We need 120 covers a year for the electronics bay under a drone's motor mount. Measure from the motor axis and the mount's flat underside; the arm runs inboard.

The mount is 74 mm round, with a clamp for the arm, 50 mm wide, that runs 90 mm inboard. Its bay is 62 mm round, with a channel 26 mm wide running inboard to 46 mm. M3 threads lie at radius 34, at 45 degrees to the arm. Four capacitors hang from the board at 11.8 mm inboard and 18.9 to each side, and at 23.4 inboard and 5.6 to each side. Keep an 11.3 mm square clear for each, down to 6.5 mm below the underside.

The cover also carries a lamp of 7 x 22 x 9 mm facing outward, centred 6 mm above the underside. Its leads leave the mount through a 6 mm channel at the outboard edge. One cover in six has a 5 mm thick sensor bracket screwed under it through the same four holes, with M3 x 20 screws in place of M3 x 16, and lets in that sensor's 3 mm lead. Rain and dew must drain out.

Cup and screw posts lie along the motor axis, but the lamp's pocket and lead hole lie across it. A mould would need a slide for them, and 120 covers a year don't repay that, so I sinter the cover in PA12 as one piece.

A 2 mm flange closes the bay and runs 50 mm inboard over the channel. Two arcs of rim, 1.5 mm high, centre it in the bay with 0.2 mm of play. A cup 64 mm across reaches 8 mm below the mount, with a 1.5 mm floor. That leaves the 6.5 mm the capacitors need, and the two inboard rooms cut about 1 mm into the cup's wall.

Each screw passes a post as deep as the cup, so tightening doesn't bend the floor, and a bracket finds four firm seats.

The lamp's pocket sits in a nose that reaches 50 mm outboard and wraps round the mount's edge. A 5.5 mm hole brings its leads. The cup drains through a 3 mm hole. An 8 mm hole in the flange drains the channel and admits the sensor's lead.

CAD program (CadQuery, mm):

```python
"""Mount cover. x points outboard from the motor axis; z = 0 is the arm's axis, 18 mm above the mount's underside."""

import cadquery as cq

CLEAR = {3: 3.4, 4: 4.5, 5: 5.3, 6: 6.4}  # clearance holes for metric screws
MOUNT_R = 37
MOUNT_BOTTOM = -18
BAY_R = 31
FIN_TOP = -5
WINDOW_BACK = -46
WINDOW_HALF = 13
LAMP_WAY_Z = -12
COVER_SCREW_R = 34
COVER_ANGLES = (45, 135, 225, 315)
COVER_T = 2
COVER_DEPTH, COVER_CUP_R, COVER_CUP_D, COVER_WALL = 8, 29.8, 64, 1.5  # the cup takes the capacitors
LAMP_NOSE, LAMP, LAMP_Z, COVER_DRAIN = 50, (7, 22, 9), -12, -38
ESC_BULK = [(x, side * y) for x, y in ((-11.8, 18.9), (-23.4, 5.6)) for side in (1, -1)]
BULK_ROOM = 11.3


def level(z):
    """A horizontal workplane at height z."""
    return cq.Workplane("XY", origin=(0, 0, z))


def rooms(places, size):
    """Square rooms for the capacitors that hang from the board."""
    bottom = floor + COVER_WALL
    room = level(bottom).rect(size, size).extrude(-bottom).edges("|Z").fillet(1)
    return [room.translate((x, y, 0)) for x, y in places]


flange, floor = MOUNT_BOTTOM - COVER_T, MOUNT_BOTTOM - COVER_DEPTH

# Nose for the arm lamp, flange, and a rim that centres in the bay
nose = (
    level(flange)
    .polyline([(25, -21), (LAMP_NOSE, -14), (LAMP_NOSE, 14), (25, 21)])
    .close()
    .extrude(FIN_TOP + 1 - flange)
    .edges("|Z and >X")
    .fillet(3)
    .cut(level(MOUNT_BOTTOM).circle(MOUNT_R + 0.3).extrude(-MOUNT_BOTTOM))
)
tongue = (
    level(flange)
    .polyline([(0, -16), (0, 16), (WINDOW_BACK - 4, 16), (WINDOW_BACK - 4, -16)])
    .close()
    .extrude(COVER_T)
    .edges("|Z and <X")
    .fillet(5)
)
rim = (
    level(MOUNT_BOTTOM)
    .circle(BAY_R - 0.2)
    .extrude(1.5)
    .cut(level(MOUNT_BOTTOM).rect(2 * MOUNT_R, 2 * WINDOW_HALF).extrude(1.5))
)
part = nose.union(level(flange).circle(MOUNT_R).extrude(COVER_T)).union(tongue).union(rim)

# Cup, with a post for each screw
cup = level(floor).circle(COVER_CUP_D / 2).extrude(COVER_DEPTH - COVER_T).faces("<Z").edges().fillet(1)
posts = (
    level(floor)
    .polarArray(COVER_SCREW_R - 1, COVER_ANGLES[0], 360, len(COVER_ANGLES))
    .circle(8.5 / 2)
    .extrude(COVER_DEPTH - COVER_T)
)
part = part.union(cup).union(posts)
part = part.cut(level(floor + COVER_WALL).circle(COVER_CUP_R).extrude(2 * COVER_DEPTH))
for room in rooms(ESC_BULK, BULK_ROOM):
    part = part.cut(room)

lamp = cq.Workplane("XY", origin=(LAMP_NOSE - LAMP[0] / 2, 0, LAMP_Z)).box(LAMP[0], LAMP[1] + 0.4, LAMP[2] + 0.4)
lamp_way = cq.Workplane("YZ", origin=(MOUNT_R, 0, LAMP_WAY_Z - 2.5)).circle(5.5 / 2).extrude(LAMP_NOSE - MOUNT_R)
drain = level(flange).center(COVER_DRAIN, 0).circle(8 / 2).extrude(COVER_T)  # drain, and the way in for an accessory's lead
cup_drain = level(floor).center(COVER_CUP_R - 6, 0).circle(3 / 2).extrude(COVER_WALL)
screws = (
    level(floor)
    .polarArray(COVER_SCREW_R, COVER_ANGLES[0], 360, len(COVER_ANGLES))
    .circle(CLEAR[3] / 2)
    .extrude(COVER_DEPTH)
)

result = part.cut(lamp).cut(lamp_way).cut(drain).cut(cup_drain).cut(screws)
```
